- One of two upright guides in a wheel suspension; it takes the side load, a cylinder the weight.
- Datum: underside of the plate it hangs from. The plate has a 30 mm seat, 5.5 deep, and an M16 countersunk screw from above that ends 15 mm below the datum.
- A sliding block runs on it in two PTFE-lined bushes of 40 mm bore, each 50 long, under a rubber wiper.
- Fully closed, the block's top is 16 mm below the datum; fully open, 56 mm. The bushes begin 6 and 62 mm below that top.
- Worst load: 2 kN sideways, at the floor, 222 mm below the datum when open.
- When closed, the floor is 182 mm below the datum; keep 30 mm clear of it.
- Wet, gritty floor dirt.
- 400 a year.

2 kN at 222 mm is 0.44 kN m at the root. On a 40 mm column with its M16 hole that makes about 73 MPa, which 42CrMo4 carries easily, even at the shoulder with its 3 mm fillet.

The joint matters more. A 64 mm collar bears on the plate round the 30 mm spigot. With 70 kN in the screw it stays shut up to 70 x 9.8 mm = 0.69 kN m. The collar is 8 mm thick, so it clears the block when closed.

The length is 145 mm. Fully open, the lower bush begins at 118 mm and still holds the last 27 mm; fully closed, the tip stays 37 mm off the floor.

It is turned, then the guide is ground to 39.91 mm and hard-chromed by 20 µm to 39.95. That leaves 0.05 mm of play in a 40 mm bore, and a surface that grit and wiper don't score.

CAD program (CadQuery, mm):

```python
"""Guide column."""

import math
import cadquery as cq

PITCH = {3: 0.5, 4: 0.7, 5: 0.8, 6: 1, 8: 1.25, 10: 1.5, 12: 1.75, 16: 2, 24: 3}  # ISO 261 coarse
LEAD_IN = 0.5
RUN = 0.05
COLUMN_D = 40
COLUMN_L = 145
COLUMN_COLLAR = 64
COLUMN_COLLAR_H = 8
COLUMN_FILLET = 3
CHROME = 0.02  # hard chrome on the guide of a column
COLUMN_GROUND = COLUMN_D - RUN - 2 * CHROME  # before plating
SPIGOT_D = 30
SPIGOT_L = 5
COLUMN_THREAD = 24
COLUMN_BORE, COLUMN_DRILLED = 16 - PITCH[16], COLUMN_THREAD + 3 * PITCH[16]
COLUMN_TIP = COLUMN_DRILLED + COLUMN_BORE / 2 * math.tan(math.radians(20))

ground_r = COLUMN_GROUND / 2
collar_r = COLUMN_COLLAR / 2
spigot_r = (SPIGOT_D - RUN) / 2

result = (
    cq.Workplane("XZ")
    # guide
    .moveTo(0, -COLUMN_L)
    .lineTo(ground_r - 2, -COLUMN_L)
    .lineTo(ground_r, -COLUMN_L + 2)
    .lineTo(ground_r, -COLUMN_COLLAR_H - COLUMN_FILLET)
    .tangentArcPoint((ground_r + COLUMN_FILLET, -COLUMN_COLLAR_H), relative=False)
    # collar
    .lineTo(collar_r, -COLUMN_COLLAR_H)
    .lineTo(collar_r, -LEAD_IN)
    .lineTo(collar_r - LEAD_IN, 0)
    # spigot
    .lineTo(spigot_r, 0)
    .lineTo(spigot_r, SPIGOT_L - LEAD_IN)
    .lineTo(spigot_r - LEAD_IN, SPIGOT_L)
    # threaded hole
    .lineTo(16 / 2, SPIGOT_L)
    .lineTo(16 / 2, SPIGOT_L - COLUMN_THREAD)
    .lineTo(COLUMN_BORE / 2, SPIGOT_L - COLUMN_THREAD)
    .lineTo(COLUMN_BORE / 2, SPIGOT_L - COLUMN_DRILLED)
    .lineTo(0, SPIGOT_L - COLUMN_TIP)
    .close()
    .revolve(360, (0, 0, 0), (0, 1, 0))
)
```
